A satellite receiver stands on a hollow mast above a quadcopter's deck, and the mast needs a base. The mast's section is a teardrop, 18 × 10 mm, blunt edge forward. It leans 22.5° toward the tail, and its square lower end stops 9 mm from the deck along its axis. Take the point where that axis meets the deck as datum. A grommet there, 16 mm across and 2 mm high, brings a 3 mm lead up into the mast. The deck is a 2 mm plate, open underneath. An opening in it begins 24.5 mm toward the nose, and the autopilot's case 29.7 mm toward the tail. A careless hand may push the receiver with 20 N, 115 mm above the deck. 1,000 are needed a year.

The push makes 2.3 N m at the deck, so the base must spread as far as its neighbours allow. The sole is about 53 × 37 mm and just clears the opening and the autopilot. Three countersunk M3 screws go down through it into locknuts under the deck. They stand 34.5 mm apart lengthwise, so a push fore or aft loads them with about 67 N in all.

I mould it in PA6-GF30, which is stiff enough for a thin hollow shell round the grommet. The mast is glued into a socket 16 mm deep.

The socket leans, so the mould opens along the mast. Screw holes square to the sole would be undercuts in that direction, so only their countersinks are moulded, in dimples that widen toward the opening. The holes are drilled afterwards, through bosses inside the shell.

The model, in CadQuery:

```python
"""Stand foot."""

from math import radians, sqrt, tan
import cadquery as cq

M3 = 3
M3_CLEAR = 3.2
SINK_D = 6.72  # ISO 10642 M3
TUBE_WALL = 1
MAST_LEAN = 22.5
MAST_NOSE, MAST_CHORD, MAST_TAIL = 5, 18, 2
MAST_START = 9
STAND_FOOT = [(-23.5, 0), (-16, 8.5), (-3, 15), (14, 18.5), (24, 17), (28.5, 10), (29, 0)]  # one half
STAND_SCREWS = [(-16.5, 0), (18, 11), (18, -11)]
STAND_SCREW_Z, STAND_BOSS_D = 5, 8.2  # the top of the sunk heads
LEVEL = cq.Plane(cq.Location((0, 0, 0), (0, 1, 0), -MAST_LEAN))  # the deck, as the leaning stand sees it


def teardrop(plane, grow, nose, depth, tail):
    """A round nose about the origin, two flank arcs and a round tail toward -y."""
    drop = depth - nose - tail
    flank = (nose**2 + drop**2 - tail**2) / (2 * (nose - tail))
    nose, tail, lean = nose + grow, tail + grow, drop / (flank - tail)
    x, y = tail * sqrt(1 - lean**2), -drop - tail * lean
    return (
        cq.Workplane(plane)
        .moveTo(nose, 0)
        .threePointArc((0, nose), (-nose, 0))
        .tangentArcPoint((-x, y), relative=False)
        .threePointArc((0, -drop - tail), (x, y))
        .tangentArcPoint((nose, 0), relative=False)
        .close()
    )


def mast_section(height, grow=0):
    plane = cq.Plane(origin=(MAST_NOSE - MAST_CHORD / 2, 0, height), xDir=(0, 1, 0), normal=(0, 0, 1))
    return teardrop(plane, grow, MAST_NOSE, MAST_CHORD, MAST_TAIL)


def foot_section(height, size):
    """The stand's footprint, shrunk toward its heel."""
    heel = STAND_FOOT[3][0] + 6
    points = [(heel + (x - heel) * size, y * size) for x, y in STAND_FOOT]
    points += [(x, -y) for x, y in points[-2:0:-1]]
    return cq.Workplane(LEVEL).workplane(offset=height).spline(points, periodic=True, makeWire=True)


def loft(sections):
    return cq.Workplane(obj=cq.Solid.makeLoft([section.val() for section in sections]))


def stand_foot_room():
    boss = cq.Solid.makeCone(STAND_BOSS_D / 2 - 0.2, STAND_BOSS_D / 2 + 0.2, 12, pnt=cq.Vector(0, 0, -6))
    bosses = (
        cq.Workplane("XY")
        .pushPoints([LEVEL.toWorldCoords((x, y, 2.5)) for x, y in STAND_SCREWS])
        .eachpoint(boss, True)
    )
    return (
        loft([foot_section(-0.5, 0.89), foot_section(4.5, 0.8)])
        .cut(bosses)
        .union(loft([mast_section(-3, 0.8), mast_section(MAST_START - 1.5, -TUBE_WALL)]))
        .union(mast_section(0, -TUBE_WALL).extrude(MAST_START))
    )


def stand_foot_moulding():
    above = cq.Workplane(LEVEL).workplane(offset=5).box(200, 200, 100, centered=(True, True, False))
    mast = loft([mast_section(s, grow) for s, grow in ((-4, 7), (4, 4.2), (12, 2.7), (25, 2))]).intersect(above)
    sole = loft([foot_section(height, size) for height, size in ((0, 1), (3, 0.95), (5.5, 0.885), (7, 0.81))])  # the toe leans more than the mast
    foot = (
        mast.union(sole)
        .cut(stand_foot_room())
        .cut(mast_section(MAST_START, 0.05).extrude(20, taper=-0.5))
    )
    # countersinks, in dimples wide enough to draw
    depth = (SINK_D - M3) / 2
    sink = cq.Solid.makeCone(M3 / 2, SINK_D / 2, depth, pnt=cq.Vector(0, 0, -depth))
    dimple = cq.Solid.makeCone(SINK_D / 2, SINK_D / 2 + 4 * tan(radians(MAST_LEAN + 2)), 4)
    for tool in (sink, dimple):
        foot = foot.cut(
            cq.Workplane(LEVEL)
            .workplane(offset=STAND_SCREW_Z)
            .pushPoints(STAND_SCREWS)
            .eachpoint(tool, True)
        )
    return foot


screw_holes = cq.Workplane(LEVEL).pushPoints(STAND_SCREWS).circle(M3_CLEAR / 2).extrude(STAND_SCREW_Z)

result = stand_foot_moulding().cut(screw_holes)
```
